People press this plate to open a locked door; it tips off a support and drops. Origin: centre of the mounting plane, x right, y up, z outward.

- Side walls at x ±38.3. Upper edge held between z 20.2 and 23.2, up to y 21.5.
- Support: 3 mm wide at x 0, top at y −30, z 21.8 and forward. Release after 1.2 mm.
- A 90° nose, flanks meeting at y 19.5, pushes down with 12 N and must centre the plate.
- A 1.2 mm rib at x 13 reaches down to y 18.7 and must prevent reversed fitting.
- Springy seats at x ±19 slope 30° through y −27.4, z 19.1. Parallel stops lie 2.5 mm behind at x ±9.5 and 4.8 mm behind at x ±35.5.
- After a 4.3 mm drop, hook under a 3 mm wide finger at x 0: underside y −29.5, tip z 18.7.
- 100 N at x 0, y −5.8.
- Printable; −10 to +55 °C; 100,000 a year.

A hard push makes this plate a beam between its top edge and the stops, 49 mm apart. At 100 N the moment is about 1,210 N·mm; over a section 76 × 2.5 mm that is 15 MPa, if the whole width shares it. Polycarbonate carries this easily, is tough and takes print.

The plate is 51.5 mm high, with 0.3 mm play at each side. A V notch 2 mm deep seats the nose. A keyway 2.6 mm wide and 4 mm deep, on one side only, clears the rib when the plate faces out.

Two ramped skids on the back match the 30° seats. Each runs from x 8 to 37, so one skid meets the springy seat and both stops, and turns a held press into a downward push. Between them a shelf 1.4 mm deep hooks about 0.8 mm under the finger after the drop.

It is moulded flat and gated at a side edge, away from the printed face.

The part in CadQuery (millimetres):

```python
"""Element. When it drops, a yellow flag band printed along its top comes into the window; like all print, the band is left off."""

from math import radians, tan
import cadquery as cq

INSIDE_R = 0.5
LAND = 0.6  # the flat on the crest of a barb
ELEMENT_FACE = 23
ELEMENT_X = 38
ELEMENT_Y = (-30, 21.5)
ELEMENT_BACK = 20.5
NOTCH = 2
KEYWAY = (2.6, 4)
HOOD_RIB_X = (13, 24, 35.5)
SKID_X, SKID_RUN, SKID_SLOPE, SEAT_Y = (8, 37), 2.5, tan(radians(30)), -27.4  # steeper than friction
SHELF_Y = -27
SHELF_H = 1.4
FINGER_W = 3
NOSE_Y = ELEMENT_Y[1] - NOTCH


def wedge(x, corners, width):
    """A barb or ramp: its profile on the YZ plane at x, drawn out to both sides."""
    return cq.Workplane("YZ", origin=(x, 0, 0)).polyline(corners).close().extrude(width / 2, both=True)


low, high = ELEMENT_Y
thickness = ELEMENT_FACE - ELEMENT_BACK
element = (
    cq.Workplane("XY", origin=(0, (low + high) / 2, ELEMENT_BACK))
    .box(2 * ELEMENT_X, high - low, thickness, centered=(True, True, False))
    .edges("|Z")
    .fillet(1)
)

# V notch for the plunger's nose, and a keyway on one side
notch = (
    cq.Workplane("XY", origin=(0, 0, ELEMENT_BACK))
    .polyline([(0, NOSE_Y), (NOTCH, high), (-NOTCH, high)])
    .close()
    .extrude(thickness)
)
keyway = (
    cq.Workplane("XY", origin=(HOOD_RIB_X[0], high, ELEMENT_BACK))
    .box(KEYWAY[0], 2 * KEYWAY[1], thickness, centered=(True, True, False))
    .edges("|Z")
    .fillet(INSIDE_R)
)
element = element.cut(notch).cut(keyway)

# Two ramped skids turn the press into a downward push until the switches have changed over
y, crest = SEAT_Y - 0.5, ELEMENT_BACK - (SKID_RUN + 0.5) * SKID_SLOPE
skid = wedge(
    sum(SKID_X) / 2,
    [(SEAT_Y + SKID_RUN, ELEMENT_BACK), (y - 2 * LAND, ELEMENT_BACK), (y - LAND, crest), (y, crest)],
    SKID_X[1] - SKID_X[0],
)
element = element.union(skid).union(skid.mirror("YZ"))

# Shelf that hooks under the chassis's finger when tripped
crest = ELEMENT_BACK - SHELF_H
shelf = [(SHELF_Y, ELEMENT_BACK), (SHELF_Y - 2 * SHELF_H, ELEMENT_BACK), (SHELF_Y - LAND, crest), (SHELF_Y, crest)]
element = element.union(wedge(0, shelf, FINGER_W + 2))

result = element
```
